- Covers the opening round a robot's neck and spreads over chest and back. It stands still while the neck turns.
- Datum: neck axis, heights from the floor.
- Mounting plate: top face at 505, with four M3 threads 60 fore and aft, 35 to each side. Screwdrivers reach it only from above, before the neck's dish goes on.
- Shells below: a valley of radius 132 about a fore-and-aft line at height 650, opening slightly toward chest and back. Their neck opening is 236 × 176. The rear shell must slide out backwards with this part in place.
- Turning dish above: a sphere of radius 165 centred at height 709, flat below 568. Screw bosses under it sweep a radius of 48 down to 561.
- The gap to the dish must be under 5 mm, for small fingers.
- Indoor use, damp wiping. Yearly need: 2,000.

The gap to the dish decides the section. The lip tops out at height 572, and its inner edge at radius 99 lies 169 mm from the sphere's centre, so 4 mm remain. Inside it a floor at 565 runs under the dish's flat, 3 mm away. The 106 mm bore clears the sweeping bosses by 5 mm.

It is moulded in ABS, 2.5 mm thick, and painted silver. The screws must be hidden yet reachable from above, so four hollow columns go down to the plate. Each has a 9 mm well with a 2.5 mm floor, and the dish later covers them.

The outer edge follows the valley with 0.4 mm of gap. Toward the back it runs straight instead of opening out, so the rear shell slides free. The price is a gap that widens steadily behind the neck axis, to 3.7 mm at the rear edge. A band 14 mm wide, raised 0.7 mm, follows the outer edge as a hem.

The part in FreeCAD (millimetres):

```python
"""Collar."""

import math
import FreeCAD as App
import Part
from FreeCAD import Vector

THIN_WALL = 2.5
DRAFT = 1
GAP = 0.4
THIN_CORNER_R = THIN_WALL / 2
WELL_D = 9  # floor of a screw well
PLATE = 3
M3_CLEAR = 3.4
TOP_Z = 502
SADDLE_Z = 650
SADDLE_R = 132
COLLAR_CURVE = [(161, 506), (156, 528), (146, 543), (128, 555), (113, 563), (103, 572)]
COLLAR_HEM = (14, 0.7)  # the raised band along its edge
COLLAR_FLOOR, COLLAR_BORE, COLLAR_SCREWS = (86, 565), 106, (120, 70)
SLOPE = math.tan(math.radians(DRAFT))
FAR = 1500


def corners(length, width):
    return [(x * length / 2, y * width / 2) for x in (-1, 1) for y in (-1, 1)]


def peg(diameter, length, seat):
    """A round post that grows by the draft along +z."""
    return Part.makeCone(diameter / 2, diameter / 2 + length * SLOPE, length, seat)


def well_hollows(seats, depth, hole=M3_CLEAR):
    hollows = []
    for seat in seats:
        hollows.append(Part.makeCylinder(hole / 2, 2 * THIN_WALL + 1, seat - Vector(0, 0, THIN_WALL + 0.5)))
        well = peg(WELL_D, depth, seat + Vector(0, 0, THIN_WALL))
        # The corner round the floor of each screw well
        floor_edge = min(well.Edges, key=lambda edge: edge.BoundBox.ZMax)
        hollows.append(well.makeFillet(THIN_CORNER_R, [floor_edge]))
    return hollows


def well_walls(seats, depth):
    return [peg(WELL_D + 4, depth, seat) for seat in seats]


def spline(curve):
    """A smooth curve through (radius, height) points, in the YZ plane."""
    smooth = Part.BSplineCurve()
    smooth.interpolate([Vector(0, r, z) for r, z in curve])
    return smooth


def inset(curve, by):
    """A rising (radius, height) curve moved toward the axis, square to itself."""
    smooth = spline(curve)
    # the knots lie at the given points
    ways = [smooth.getD1(knot)[1].normalize() for knot in smooth.getKnots()]
    return [(r - by * way.z, z + by * way.y) for (r, z), way in zip(curve, ways)]


def turned(*outline):
    """A solid of revolution about z. The outline holds (radius, height) points and lists of them, which make a spline."""
    runs = [item if isinstance(item, list) else [item] for item in outline]
    edges = []
    for run, following in zip(runs, runs[1:] + runs[:1]):
        if len(run) > 1:
            edges.append(spline(run).toShape())
        edges.append(Part.makeLine(Vector(0, *run[-1]), Vector(0, *following[0])))
    return Part.Face(Part.Wire(edges)).revolve(Vector(0, 0, 0), Vector(0, 0, 1), 360)


COLLAR_SEATS = [Vector(x, y, TOP_Z + PLATE) for x, y in corners(*COLLAR_SCREWS)]


def saddle(grow=0):
    """The valley between the shoulders, which widens toward the chest."""
    r = SADDLE_R + grow
    outline = [(-240, 0), (-240, r + 5), (0, r), (240, r), (240, 0), (-240, 0)]
    profile = Part.makePolygon([Vector(x, 0, SADDLE_Z + height) for x, height in outline])
    return Part.Face(profile).revolve(Vector(0, 0, SADDLE_Z), Vector(1, 0, 0), 360)


def collar_outside():
    (foot_r, foot), (lip_r, lip), floor = COLLAR_CURVE[0], COLLAR_CURVE[-1], COLLAR_FLOOR[1]
    raised = inset(COLLAR_CURVE, -COLLAR_HEM[1])
    hem = turned((lip_r - 1, foot), raised, (lip_r - 1, lip - 1))
    hem = hem.cut(saddle(-COLLAR_HEM[0]))
    hem = hem.common(Part.makeBox(FAR, FAR, FAR, Vector(-FAR / 2, -FAR / 2, lip - 1.5 - FAR)))

    collar = turned((0, foot - 5), (foot_r + 1, foot - 5), COLLAR_CURVE, (lip_r - 4, lip), COLLAR_FLOOR, (0, floor))
    collar = collar.fuse(hem)
    collar = collar.common(saddle(-GAP))  # with room for the back shell to slide out under it
    collar = collar.multiFuse([peg(WELL_D + 8, 40, seat) for seat in COLLAR_SEATS]).removeSplitter()
    collar = collar.cut(well_hollows(COLLAR_SEATS, 70))
    return collar.cut(Part.makeCylinder(COLLAR_BORE / 2, 8, Vector(0, 0, floor - 4)))


def collar_inside():
    curve, floor = inset(COLLAR_CURVE, THIN_WALL), COLLAR_FLOOR[1] - THIN_WALL
    room = turned((0, TOP_Z - 5), (curve[0][0], TOP_Z - 5), curve, (COLLAR_FLOOR[0] + 0.6, floor), (0, floor))
    lip_edge = max(room.Edges, key=lambda edge: edge.BoundBox.ZMin)
    room = room.makeFillet(THIN_CORNER_R, [lip_edge])
    room = room.cut(well_walls(COLLAR_SEATS, 70))
    # where the well walls meet the underside of the floor
    well_edges = [
        edge for edge in room.Edges
        if edge.Length < 60 and math.isclose(edge.CenterOfMass.z, floor, abs_tol=1e-3)
    ]
    return room.makeFillet(THIN_CORNER_R, well_edges)


outside = collar_outside()
inside = collar_inside()

result = outside.cut(inside)
Part.show(result)
```
